Deep inside a strain-wave reducer's thin steel cup, something must take the six M2 screws that draw the cup's bottom against an output sleeve. The cup's boss is 17.5 mm wide and 2.3 mm thick, with a 7 mm bore that continues into the sleeve; the screws come through on a 12.5 mm circle, every 60° from 0°, and end 3.7 mm beyond the boss. Two dowels at 30° and 210° on the same circle carry the 9 N m of torque and end just short of the boss's inner face, so the piece has only to clamp and to centre the cup; six are needed a year, and they run in grease. The screws are driven last, from the sleeve's side, when the wave generator and its motor already shut the cup; so the piece is glued to the boss beforehand.

Six loose nuts couldn't be held at the bottom of a cup, so one tapped disc replaces them and spreads their pull over the whole boss. Glued with its threads in the middle of the boss's holes, it can't turn or back away as the screws start.

It is 17.4 mm wide and 4 mm thick. The screws use 3.7 mm of that, about nine turns of M2, and their tips stay inside. I choose 7075-T6 because such small threads need a strong alloy; 1.4 mm of metal remains outside them.

A pilot, 6.98 mm wide and 3.5 mm long, passes the 2.3 mm boss and enters the sleeve by 1.2 mm. That lines cup and sleeve up before the screws are tight.

The disc has no dowel holes, since the pins end before it, and it closes them in. It is turned from bar, pilot and face together, and tapped in a jig.

The model, in build123d:

```python
"""Roll clamp ring."""

from functools import cache
from types import SimpleNamespace
from build123d import *

class Sizes(SimpleNamespace):
    """The named sizes of one part or drive."""

    __hash__ = object.__hash__


LEAD = 0.3  # lead-in on bores, spigots and shaft ends
SLIP = 0.02  # comes off a shaft that slides into its bore
PITCH = {1.6: 0.35, 2: 0.4, 2.5: 0.45, 3: 0.5, 4: 0.7}  # ISO 261 coarse threads
SET_8 = Sizes(od=30, w=4, pcd=25.5, screw=2, hole=2.2, cup=15, pd=20.32, boss=12.5, boss_t=1.7, bore=5, boss_pcd=9, boss_hole=2.2, hub=8.3, hub_h=3.1, shaft=3,
              bolts=(60, 120, 240, 300), pins=(0, 180), pin=2.5)  # strain wave set 8; the dowels bear 110 MPa at peak torque
SET_11 = Sizes(od=40, w=5, pcd=35, screw=2.5, hole=2.9, cup=17.2, pd=27.94, boss=17.5, boss_t=2.3, bore=7, boss_pcd=12.5, boss_hole=2.4, hub=12.5, hub_h=3.6, shaft=4,
               bolts=range(0, 360, 60), pins=(30, 210), pin=2)  # strain wave set 11; the dowels bear 230 MPa at peak torque
MR52 = Sizes(bore=2, od=5, w=2.5, inner=3, outer=4.1)
MR52_SEAT = MR52.od - 0.01
CLAMP_T, CLAMP_PILOT = 4, 3.5  # tapped ring inside each flexspline
UP = (Align.CENTER, Align.CENTER, Align.MIN)
FLIP = Rot(180, 0, 0)


def circle_of(pcd, z, turn=0, angles=range(0, 360, 60)):
    """Places on a bolt circle."""
    return [Rot(0, 0, turn + a) * Pos(pcd / 2, 0, z) for a in angles]


def output_screws(gear, z):
    return circle_of(gear.boss_pcd, z, angles=gear.bolts)


def boss(d, z0, z1, mode=Mode.ADD):
    with Locations((0, 0, min(z0, z1))):
        Cylinder(d / 2, abs(z1 - z0), align=UP, mode=mode)


def bore(d, z0, z1):
    boss(d, z0, z1, Mode.SUBTRACT)


def mouth(d, z, way=1, size=LEAD):
    """The lead-in of a bore that opens at z toward way."""
    with Locations(Pos(0, 0, z) * (Rot() if way > 0 else FLIP) * Pos(0, 0, -size)):
        Cone(d / 2, d / 2 + size, size, align=UP, mode=Mode.SUBTRACT)


def drilled(places, d, depth):
    with Locations(*places):
        bore(d, -depth, 1)


def tapped(places, m, depth, blind=True):
    """Threads at their major diameter; the tap drill of a blind one runs on by two pitches."""
    drilled(places, m, depth)
    if blind:
        drilled(places, m - PITCH[m], depth + 2 * PITCH[m])


def section(*corners):
    """The half section of a turned piece, from corners (diameter, z) or (diameter, z, chamfer)."""
    points = []
    for k, (d, z, *cut) in enumerate(corners):
        here, beside = Vector(d / 2, z), (corners[k - 1], corners[(k + 1) % len(corners)])
        points += [here + (Vector(n[0] / 2, n[1]) - here).normalized() * cut[0] for n in beside] if cut else [here]
    with BuildSketch(Plane.XZ) as sketch:
        Polygon(*points, align=None)
    return sketch.sketch


def clamp_ring(gear):
    """Lies in the cup's bottom, takes its screws and centres it on the output; size 8 has a seat for an input shaft's bearing."""
    with BuildPart() as part:
        revolve(section((0, -CLAMP_PILOT), (gear.bore - SLIP, -CLAMP_PILOT, LEAD), (gear.bore - SLIP, 0), (gear.boss - 0.1, 0, LEAD), (gear.boss - 0.1, CLAMP_T, LEAD), (0, CLAMP_T)), Axis.Z)
        if gear is SET_8:
            bore(MR52_SEAT, CLAMP_T - MR52.w, CLAMP_T)
            bore(MR52.outer, CLAMP_T - MR52.w - 0.3, CLAMP_T)
            mouth(MR52_SEAT, CLAMP_T, size=0.2)
        tapped(output_screws(gear, CLAMP_T), 2, CLAMP_T, blind=False)
    return part.part


@cache
def make_roll_clamp_ring():
    return clamp_ring(SET_11)


result = make_roll_clamp_ring()
```
